Please design the bar of a small boom that carries a cable hose under a ceiling. The boom turns freely about a vertical pivot and trails after the hose.

Measure everything along the bar from the pivot's axis. At the root is a steel hub, 45 mm in diameter and 30 mm high, with the bar's axis 17 mm above its lower face. At the tip is a steel head, 25 mm square, which starts at 766 mm. A 10 mm hole crosses the head at 816 mm, and the hose hangs from it with 60 N. Hub and head will be bored to suit the bar. The bar rises 4 degrees toward the tip, and the head mustn't sag below the hub.

It's in plain view in a treatment room and gets wiped down. We need 300 a year.

The bar is a cantilever, so bending at the hub's edge decides its diameter. The lever there is 816 - 22.5 = 794 mm, and 60 N give 48 N m. In a 16 mm round bar that is 118 MPa, to which the bar's own weight adds a little. S355 bears it with a factor of more than two. A 12 mm bar would see 280 MPa from the hose alone.

Under the hose the tip sinks about 15 mm. The 4 degree rise lifts it by 57 mm, so the head stays above the hub.

I take bright round bar, sawn square at 816.5 mm with no other work. It runs right through the hub and ends level with the middle of its far side, so it can be welded there too. The hub is round and the bar's end is flat, so the end stands 1.5 mm proud at the bar's sides, and the weld is laid over that edge. At the other end it enters the head by 28 mm and stops well short of the cross hole. It's powder coated together with hub and head once they are welded.

The model, in build123d:

```python
"""Boom rod."""

from build123d import *

BOOM_L = 816
BOOM_D = 16
BOOM_HEAD = (70, 25, 25)
BOOM_SEAT = 28
BOOM_HUB = (45, 30)
PX = (1, 0, 0)
HERE = Location()


def aim(point, way, x=None):
    """A place at the point, its z along the way."""
    return Plane(point, x_dir=x, z_dir=way).location


def rod(d, z0, z1, at=HERE, mode=Mode.ADD):
    """A cylinder along z of the place, or of each of several."""
    add([p * Solid.make_cylinder(d / 2, z1 - z0, Plane.XY.offset(z0)) for p in (at if isinstance(at, list) else [at])], mode=mode)


with BuildPart() as part:
    rod(BOOM_D, -BOOM_HUB[0] / 2, BOOM_L - BOOM_HEAD[0] + 20 + BOOM_SEAT, aim((0, 0, 0), PX))

result = part.part
```
